Under a drone's frame hangs the flight battery, which crews change by hand in the field. This part guides and stops it.
- Datum: the middle between four round posts, 5 mm thick and 47 mm long, at x = ±38, y = ±59 (y to the nose). Plates close the space above and below. Screw heads hang up to 2 mm below the upper one, also over the box's walls.
- Battery: 67 wide, 114 long, 42 mm high, 525 g. It goes in from the rear and rests on the lower plate, with its front end at y = 41.
- A hook-and-loop strap, 12 mm wide, holds its rear end. It runs round the outside of the rear posts, 18 mm above the lower plate, and needs an anchor on each side.
- Rubbing feet will cover the outside of the corners up to 17 mm.
- Load: in a head-on knock the battery pushes forward with 140 N.
- The posts carry the plates' screws; don't get clamped between them.
- 50 a year, and every gram counts.

The posts already carry the structure, so the box can be a light skin hung on them: sintered PA12 with 1 mm walls and four sleeves that slide over the posts. The sleeves are 7.4 mm outside, which leaves a 68.6 mm lane for the 67 mm battery. They stop 0.3 mm short of the posts' length, so the screws never squeeze them.

The rear is open. At the front, a bulkhead at y = 41 meets the battery's whole face: 140 N over 67 x 42 mm is only 0.05 MPa. Because 1 mm of nylon would bow as a single wall, two ribs tie it to a second wall 20 mm further on. I would still prove this with a knock test. Two ramps beside the bulkhead centre the battery as it arrives.

For the strap, each side wall has a window with an upright 3 mm bar in it, 10 mm ahead of the rear post. The rib under each bar stays on the wall's inner side and leaves the outside to the feet.

The model, in build123d:

```python
"""Battery box. Three walls on four post sleeves, open at the rear."""

from build123d import *

LEAD_IN = 0.3
PRINT_PLAY = 0.3  # sintered nylon holds 0.25
CORNERS = [(1, 1), (1, -1), (-1, -1), (-1, 1)]
POST_D = 5
SLEEVE_D = 7.4
BOX_Y, BOX_POST_X, BOX_POST_Y, BOX_H, BOX_WALL = -15, 38, 59, 47, 1  # the posts stand about the box's middle
BATTERY, BATTERY_REAR = (67, 114, 42), -88  # BATTERY_REAR and BOX_Y count from the drone's middle, all else from the middle between the posts
STRAP_Z = 18
STRAP_W = 12
BAR_D, BAR_Y = 3, 10 - BOX_POST_Y  # the strap's bars in the box's sides
UP = (Align.CENTER, Align.CENTER, Align.MIN)
FLIP = Rot(180, 0, 0)


def square(width, length=None, y=0):
    """Four points of a hole pattern."""
    return [(sx * width / 2, y + sy * (length or width) / 2) for sx, sy in CORNERS]


def rounded(corners):
    """A polygon of (x, y, radius)."""
    with BuildSketch(mode=Mode.PRIVATE) as sketch:
        with BuildLine():
            Polyline([corner[:2] for corner in corners], close=True)
        make_face()
        for x, y, radius in corners:
            if radius:
                fillet(sketch.vertices().sort_by_distance((x, y, 0))[0], radius)
    face = sketch.face()
    return face if face.normal_at().Z > 0 else -face


def block(x, y, z, mode=Mode.ADD):
    """A box between the given bounds, in the part that is being built."""
    with Locations((sum(x) / 2, sum(y) / 2, sum(z) / 2)):
        Box(abs(x[1] - x[0]), abs(y[1] - y[0]), abs(z[1] - z[0]), mode=mode)


def rounds(places, diameter, z0, z1, mode=Mode.ADD):
    """A cylinder along the z of each place, in the part that is being built."""
    with Locations(*places):
        with Locations((0, 0, z0)):
            Cylinder(diameter / 2, z1 - z0, align=UP, mode=mode)


def holes(places, diameter, z0, z1):
    rounds(places, diameter, z0, z1, Mode.SUBTRACT)


def lead_ins(places, diameter):
    """A chamfer at the mouth of a bore that runs along the z of each place."""
    with Locations(*places):
        Cone(diameter / 2 + LEAD_IN, diameter / 2 - LEAD_IN, 2 * LEAD_IN, align=UP, mode=Mode.SUBTRACT)


def bores(places, diameter, depth):
    holes(places, diameter, 0, depth)
    lead_ins(places, diameter)


posts, top = square(2 * BOX_POST_X, 2 * BOX_POST_Y), BOX_H - 2.5
stop, lane = BATTERY_REAR + BATTERY[1] - BOX_Y, BOX_POST_X - SLEEVE_D / 2
guides = [rounded([(side * BOX_POST_X, stop, 0), (side * lane, stop, 0), (side * lane, stop - 8, 3), (side * BOX_POST_X, stop - 16, 0)]) for side in (1, -1)]
with BuildPart() as box:
    for side in (1, -1):
        block((side * BOX_POST_X - BOX_WALL / 2, side * BOX_POST_X + BOX_WALL / 2), (-BOX_POST_Y, BOX_POST_Y), (0, top))
        block((side * 18, side * (18 + BOX_WALL)), (stop, BOX_POST_Y + 2), (0, top))
    block((-BOX_POST_X, BOX_POST_X), (stop, stop + BOX_WALL), (0, top))  # a ribbed bulkhead stops the battery on its whole face
    for guide in guides:  # ramps centre its front end
        extrude(Pos(0, 0, 8) * guide, 12)
    block((-BOX_POST_X, BOX_POST_X), (BOX_POST_Y + 2, BOX_POST_Y + 2 + BOX_WALL), (0, top))
    block((-BOX_POST_X - 1, BOX_POST_X + 1), (-BOX_POST_Y, BAR_Y + BAR_D / 2 + 2.5), (STRAP_Z - 0.5, STRAP_Z + STRAP_W + 0.5), Mode.SUBTRACT)
    for side in (1, -1):  # the strap's bars, on ribs that leave the outside to the feet
        rounds([(side * BOX_POST_X, BAR_Y)], BAR_D, STRAP_Z - 0.5, top)
        block((side * (BOX_POST_X - BAR_D / 2), side * BOX_POST_X), (BAR_Y - BAR_D / 2, BAR_Y + BAR_D / 2), (0, STRAP_Z - 0.5))
    rounds(posts, SLEEVE_D, 0, BOX_H - PRINT_PLAY)
    bores([Pos(x, y, BOX_H - PRINT_PLAY) * FLIP for x, y in posts], POST_D + 0.5, BOX_H)

result = box.part
```
